Six motor cables are soldered to two connectors at the front of a wafer robot. If someone pulls a cable, the solder cups must not feel it. Design the part that the cables are tied to, 200 a year.

Its place is behind the connector frame. Seen from the front, measure right and up from the lower of two M3 threads in the frame's back; the other is 26 mm above it. From 9 mm right, the frame is an open window.
- Round connector, three power cables of 5.7 mm: cups within 9 mm of a point 27.7 right, 48.3 up. They end 1.3 mm behind the frame.
- D connector, three encoder cables of 4.4 mm: cups centred 36.3 right, 20.3 up.

The cables run downward. Their screens are folded back over the jackets and must touch earthed metal here; the frame is earthed. Ties are 2.5 x 1 mm. Reckon with 50 N on any one cable. Indoor air, 15 to 35 °C.

Each group of cables should be caught just below its own cups, so that only short unjacketed cores remain. A 9 mm wide upright on the frame's two threads therefore carries two fingers across the window: one 35 mm up for power, one 8 mm up for the encoders. Two 5 mm spacers hold the plate off the frame, so that the straps pass between them and the power cups stay 3.7 mm clear. The cables lie on the plate's back.

Each finger has a row of 3.6 mm holes at 7.5 mm pitch. A tie goes round the bridge between two holes. The pitch leaves 1.8 mm between neighbouring power cables, and one hole takes the straps of two ties. Together these straps are 2 mm thick, so each of the two cables sits 0.1 mm off the middle of its bridge, or a little more with its folded screen.

The worst pull is on the outermost power bridge, 36.5 mm from the upright's middle. At the upper screw hole this gives 50 x 36.5 / 25.5 mm³ = 72 MPa, and the cable's offset from the plate adds 50 x 3.85 / 3.7 mm³ = 52 MPa. Together that is under two thirds of what 304 yields at.

Bare stainless steel also makes contact with the screens, which anodised aluminium would not. Across the spacers, the plate is earthed by its two steel screws in the frame's bare threads. The plate is 2 mm thick, cut by laser, and tumbled so that no edge cuts a cable.

CAD program (build123d, mm):

```python
"""Tie plate. Seen from the front, x runs right and y up, and the frame's lower thread is at (-45, 34); the face at z = 2 looks toward the frame."""

from functools import cache
from build123d import *

CLEAR = {2.5: 2.9, 3: 3.4, 4: 4.5, 5: 5.5, 6: 6.6, 8: 9}
TIE_PLATE_T, TIE_PLATE_W, TIE_PLATE_X, TIE_PITCH, TIE_SLOT_D = 2, 9, -45, 7.5, 3.6
TIE_PLATE_HOLES = [(TIE_PLATE_X, z) for z in (34, 60)]
FINGER_ZS, FINGER_X = {"power": 69, "encoder": 42}, -38.5
BRIDGES = {"lift power": 1, "reach power": 3, "rotation power": 4, "lift encoder": 0, "reach encoder": 2, "rotation encoder": 3}
UP = (0, 0, 1)
ON_FLOOR = (Align.CENTER, Align.CENTER, Align.MIN)
CUT = Mode.SUBTRACT


def level(points, z, dx=0):
    """Places in plan, at a height."""
    return [(x + dx, y, z) for x, y in points]


def drill(points, way, d, depth):
    with Locations(*[Plane(p, z_dir=way) for p in points]):
        Cylinder(d / 2, depth, align=ON_FLOOR, mode=CUT)


@cache
def make_tie_plate():
    """Stands behind the connectors. The motors' cables are tied to its bridges over their turned-back screens, so no pull reaches a solder cup"""
    low, high = TIE_PLATE_HOLES[0][1], FINGER_ZS["power"]
    with BuildPart() as plate:
        with BuildSketch():
            SlotCenterPoint((TIE_PLATE_X, (low + high) / 2), (TIE_PLATE_X, high), TIE_PLATE_W)
            for kind, z in FINGER_ZS.items():
                slots = [(FINGER_X + TIE_PITCH * (k - 0.5), z) for k in range(BRIDGES[f"rotation {kind}"] + 2)]
                SlotCenterPoint(((TIE_PLATE_X + slots[-1][0]) / 2, z), slots[-1], TIE_PLATE_W)
                with Locations(*slots):
                    Circle(TIE_SLOT_D / 2, mode=CUT)
        extrude(amount=TIE_PLATE_T)
        drill(level(TIE_PLATE_HOLES, 0), UP, CLEAR[3], TIE_PLATE_T)
    return plate.part


result = make_tie_plate()
```
